Design the bracket that hangs a small control box under a handle's arm. Box and buttons weigh under 1 kg, and each button takes 6 N to press.

Positions are along the arm from its pivot, down from its underside, and sideways from its centreline. The arm is 30 mm wide. It offers two M5 threads in its underside, at 757 and 818 mm, 5 mm to the left. The box's back wall faces the pivot. Its top edge is at 799 mm and 25 mm down; from there the wall runs downward, leaning 15 degrees toward the pivot. It has two M5 threads 33 mm to the right, 16 and 38 mm down the wall. Release buttons sit on the box to left and right of the arm, so the bracket should also block a hand from reaching across between arm and box. A plate welded under the arm already shuts that gap from 836 mm outward; the bracket shuts the rest, back to the box's rear wall. The box must come off without disturbing the arm. 150 a year.

The two mounting faces lie 15 degrees off square to each other, one under the arm and one on a leaning wall, with a gap to block between them. A Z-shaped sheet with two bends serves all three.

The top flange lies flat under the arm and takes the two arm screws. At the arm's right side it bends down into a web that runs from 742 to 833 mm along the arm; this web is the barrier behind the arm's own plate, and ends 3 mm short of it. Its lower part turns outward into a foot on the box's back wall, and that bend line leans by the wall's 15 degrees. The foot is 42 mm tall and takes both screws in the open, right of the arm, where a key reaches them.

I use 4 mm 5052-H32 with 5 mm inside radii. It bends without cracking and is stiff enough that the box does not give under the thumbs. The screw holes are 5.5 mm. Powder coat finishes it.

The part in CadQuery (millimetres):

```python
"""Control hanger. A Z between the arm's underside and the back wall of the control housing, in the arm's own frame:
the origin is the pivot, at the arm's mid-height, so the underside is z = -25; x runs to the right, and places along the arm are negative y."""

import cadquery as cq

CLEAR = {4: 4.5, 5: 5.5, 6: 6.6, 8: 9, 10: 11}  # ISO 273 medium
ARM_W = 30
ARM_H = 50
CONTROL_W = 94
CONTROL_Y, CONTROL_Z, CONTROL_TILT = -844, -62, 15
ALU_T, ALU_R = 4, 5
HANGER_FRONT, HANGER_BACK, HANGER_SCREW_X, HANGER_SCREW_Y = -833, -742, -5, (-818, -757)
HANGER_FOOT, HANGER_FROM, HANGER_TO, HANGER_FOOT_X, HANGER_FOOT_Z = 32, -6, -48, 33, (-16, -38)

CONTROL_ON_ARM = cq.Location((0, CONTROL_Y, CONTROL_Z), (1, 0, 0), CONTROL_TILT)

x, top, bend = (ARM_W - ALU_T) / 2, -ARM_H / 2, ALU_R + ALU_T
wall = cq.Plane(CONTROL_ON_ARM * cq.Location((0, CONTROL_W / 2, 0)))
knee = [wall.toWorldCoords((0, bend, z)).toTuple()[1:] for z in (HANGER_TO, HANGER_FROM + 10)]

flange = (
    cq.Workplane("XZ", origin=(0, HANGER_BACK, 0))
    .moveTo(-ARM_W / 2, top)
    .lineTo(x + ALU_T / 2 - bend, top)
    .tangentArcPoint((bend, -bend))
    .vLine(-1)
    .hLine(-ALU_T)
    .vLine(1)
    .tangentArcPoint((-ALU_R, ALU_R))
    .lineTo(-ARM_W / 2, top - ALU_T)
    .close()
    .extrude(HANGER_BACK - HANGER_FRONT)
)

web = (
    cq.Workplane("YZ", origin=(x - ALU_T / 2, 0, 0))
    .polyline([
        (HANGER_FRONT, top - bend),
        (HANGER_BACK, top - bend),
        (HANGER_BACK, top - bend - 14),
        *knee,
        (HANGER_FRONT, top - bend - 10),
    ])
    .close()
    .extrude(ALU_T)
)

foot = (
    cq.Workplane(wall)
    .workplane(offset=HANGER_TO)
    .moveTo(x + HANGER_FOOT, 0)
    .lineTo(x - ALU_T / 2 + bend, 0)
    .tangentArcPoint((-bend, bend))
    .vLine(1)
    .hLine(ALU_T)
    .vLine(-1)
    .tangentArcPoint((ALU_R, -ALU_R))
    .lineTo(x + HANGER_FOOT, ALU_T)
    .close()
    .extrude(HANGER_FROM - HANGER_TO)
)

arm_holes = (
    cq.Workplane("XY", origin=(0, 0, top))
    .pushPoints([(HANGER_SCREW_X, y) for y in HANGER_SCREW_Y])
    .circle(CLEAR[5] / 2)
    .extrude(-ALU_T)
)

foot_holes = (
    cq.Workplane(cq.Plane(wall.origin, wall.xDir, -wall.yDir))
    .pushPoints([(HANGER_FOOT_X, z) for z in HANGER_FOOT_Z])
    .circle(CLEAR[5] / 2)
    .extrude(-ALU_T)
)

result = flange.union(web).union(foot).cut(arm_holes).cut(foot_holes)
```
